A hollow stand that lifts a motor's power socket off its housing. Datum: housing surface and the socket's axis.
- Housing: flat strip 42 mm wide, with M3 threads on a 31 mm square. Each has a bare spot face, 6 mm across and 0.3 mm deep.
- Three 2.2 mm leads come up through the housing and a fourth from an earth lug on it. All four need room for coiled slack.
- Socket: 39 mm square flange with holes on the same square. Its back is 26 mm across, and its solder cups end 9 mm below the flange.
- Gaskets 1.5 mm thick above and below must be stopped at 1.2 mm, with metal contact for earth past both.
- The socket's flange may lie up to 36 mm above the housing.
- IP65; 20,000 a year.

Lead slack sets the height. At 24 mm, with two 1.2 mm gaps, the solder cups end 17.4 mm above the housing, which leaves room to coil four leads beneath and beside them.

It is die cast in A380. The outside leans 1.5° and the inside 2.2°, both narrowing upward, so the core draws out through the foot. The walls are about 3.5 mm thick.

Four corner posts carry 3.4 mm holes right through, so the same long screws clamp socket, pedestal and both gaskets.

Bare collars, 5.4 mm across, surround the holes at both ends. The upper ones are 1.2 mm high. The lower ones are 1.5 mm, because they stand in the 0.3 mm spot faces. They stop the gaskets at 1.2 mm and carry earth from housing to socket.

CAD program (CadQuery, mm):

```python
"""Pedestal. Z = 0 is the underside of its foot, 1.2 mm above the housing; the lower collars reach below it."""

from math import radians, tan
import cadquery as cq

DRAFT = 1.5
CORE_DRAFT = 2.2
CLEAR = {3: 3.4, 5: 5.5}
PEDESTAL, PEDESTAL_H, POCKET, POST_D = 42, 24, 35, 8
SOCKET_HOLES = 31
STOP_D, STOP_H = 5.4, 1.2  # bare collars round the screws: they stop each gasket at 20% squeeze and carry the earth across it
SPOT_DEEP = 0.3
SOCKET_SCREWS = [(x * SOCKET_HOLES / 2, y * SOCKET_HOLES / 2) for x, y in ((1, 1), (-1, 1), (-1, -1), (1, -1))]


def socket_pocket(depth):
    """The drafted room under a socket, between four screw posts; it narrows toward Z = depth."""
    wires = []
    for z in (0, depth):
        lean = abs(z) * tan(radians(CORE_DRAFT))
        h = POCKET / 2 - lean
        a = (SOCKET_HOLES - POST_D) / 2 - lean
        points = [
            (h, -a), (h, a), (a, a), (a, h), (-a, h), (-a, a),
            (-h, a), (-h, -a), (-a, -a), (-a, -h), (a, -h), (a, -a),
        ]
        wire = cq.Wire.makePolygon([cq.Vector(x, y, z) for x, y in points], close=True)
        posts = [v for v in wire.Vertices() if max(abs(v.X), abs(v.Y)) < h - 0.01]
        wire = wire.fillet2D(POST_D / 2 - 0.5 + lean, posts)
        corners = [v for v in wire.Vertices() if max(abs(v.X), abs(v.Y)) > h - 0.01]
        wires.append(wire.fillet2D(2.2 - lean, corners))
    return cq.Workplane(obj=cq.Solid.makeLoft(wires, True))


def pedestal_casting():
    outline = cq.Sketch().rect(PEDESTAL, PEDESTAL).vertices().fillet(2.5)
    # drawn 1 mm too tall, then trimmed flat at PEDESTAL_H
    part = (
        cq.Workplane("XY")
        .placeSketch(outline)
        .extrude(PEDESTAL_H + 1, taper=DRAFT)
        .intersect(cq.Workplane("XY").box(2 * PEDESTAL, 2 * PEDESTAL, PEDESTAL_H, centered=(True, True, False)))
        .cut(socket_pocket(PEDESTAL_H))
    )
    for z, up, high in ((0, -1, STOP_H + SPOT_DEEP), (PEDESTAL_H, 1, STOP_H)):
        for x, y in SOCKET_SCREWS:
            collar = cq.Solid.makeCone(
                STOP_D / 2, STOP_D / 2 - 0.1, high, cq.Vector(x, y, z), cq.Vector(0, 0, up)
            )
            part = part.union(cq.Workplane(obj=collar))
    return part


screw_holes = (
    cq.Workplane("XY")
    .pushPoints(SOCKET_SCREWS)
    .circle(CLEAR[3] / 2)
    .extrude(2 * PEDESTAL_H, both=True)
)

result = pedestal_casting().cut(screw_holes)
```
